Behind the thin front of a lockable shallow drawer stands this wall, which ties the front to the box and closes it from the rear. The front is a pan, 498.4 x 58.4 mm inside, with bends of 0.8 mm inside radius; from its inner face to this wall's rear face is 17.2 mm. The front must shift 1 mm each way before it is clamped. From the front's centre, M4 handle screws pass at 128 mm to each side through 4.5 mm holes in the front and 12 mm sleeves, 6 mm inside, joined to this wall, and a lock cylinder, 19 mm across with 16 mm flats, passes 207 mm to the right. The box's flanges meet the rear face from 216.8 to 228.8 mm out on both sides. They are located by 3.2 mm holes, 223.5 mm out and 10 mm below centre. A pull of 200 N acts on the handle. 600 a year.

This wall takes the handle pull from two screws and passes it to the box, so it is 1.2 mm steel, laser cut, folded, welded to the box and powder coated.

It measures 496.4 x 54.5 mm, which leaves the front room to shift: 1 mm to its walls at both ends, and 1.95 mm above and below. The screw holes are 5.5 mm for the same reason (they give an M4 screw 0.75 mm each way, and the front's own holes add 0.25 mm), and the lock hole has 1.2 mm of play all round, so the cylinder can move with the front.

Top and bottom edges fold forward 12 mm as stiffeners. At each screw a 20 mm wide tab runs on to the full 17.2 mm, above and below. The front bears on these four tabs and can't rock on the two sleeves. The tabs set the wall's height. They reach 27.25 mm from centre, and the front's flat ends at 28.4 mm, where its bends begin, so at the full 1 mm up or down they are still on the flat, with 0.15 mm to spare. In a wall 56.4 mm high, with 1 mm all round, they would end only 0.2 mm short of the bends, and a front set further up or down would ride up on them, by 0.8 mm at the full 1 mm.

Two 3.2 mm holes match those in the box flanges, so pins set the box's place and width during welding.

The part in CadQuery (millimetres):

```python
"""Top liner."""

import cadquery as cq

WIDTH = 500
THIN = 0.8
SEAM = 0.2
SMALL_HOLE = 3.2
ADJUST = 5.5
FRONTS = (60, 107, 107, 117, 117, 170)
FRONT_T = 18
BOX_LIFTS = (2, *[4] * 5)
JIG_Y = 223.5
JIG_UP = 18
LINER_T = 1.2
LINER_LIP = 12
LINER_TAB = 20
FRONT_PLAY = 1
BEND_PLAY = 0.15
HANDLE_PITCH = 256
HANDLE_HOLES = [(-HANDLE_PITCH / 2, 0), (HANDLE_PITCH / 2, 0)]
LOCK_Y = -207
LOCK_D = 19
LOCK_FLATS = 16


def channel(t, length, width, legs):
    """Sheet channel along Y with an inside radius of t; its back is on the YZ plane and its legs point to -X."""
    start = cq.Workplane("XY", origin=(-legs, 0, 0))
    outside = (
        start.box(legs, length, width, centered=(False, True, True))
        .edges("|Y and >X")
        .fillet(2 * t)
    )
    inside = (
        start.box(legs - t, length, width - 2 * t, centered=(False, True, True))
        .edges("|Y and >X")
        .fillet(t)
    )
    return outside.cut(inside)


def lock_hole(play, depth):
    plane = cq.Workplane("YZ", origin=(0, LOCK_Y, 0))
    flats = plane.rect(LOCK_FLATS + 2 * play, FRONTS[0]).extrude(-depth)
    return plane.circle(LOCK_D / 2 + play).extrude(-depth).intersect(flats)


k = 0

edge = 2 * (THIN + FRONT_PLAY)
# the front's walls and the inside radius of its bends are THIN each; the tabs stay clear of both, wherever the front is set
height = FRONTS[k] - 2 * (2 * THIN + FRONT_PLAY + BEND_PLAY)
liner = channel(LINER_T, WIDTH - edge, height, LINER_LIP)

# the front bears on four tabs, so it can't rock on the bushes
tabs = channel(LINER_T, LINER_TAB, height, FRONT_T - THIN)
for y, _ in HANDLE_HOLES:
    liner = liner.union(tabs.translate((0, y, 0)))

liner = (
    liner.copyWorkplane(cq.Workplane("YZ"))
    .pushPoints(HANDLE_HOLES)
    .hole(ADJUST)
    .copyWorkplane(cq.Workplane("YZ"))
    .pushPoints([(y, BOX_LIFTS[k] + JIG_UP - FRONTS[k] / 2) for y in (-JIG_Y, JIG_Y)])
    .hole(SMALL_HOLE)
    .cut(lock_hole(FRONT_PLAY + SEAM, LINER_T))
)

result = liner
```
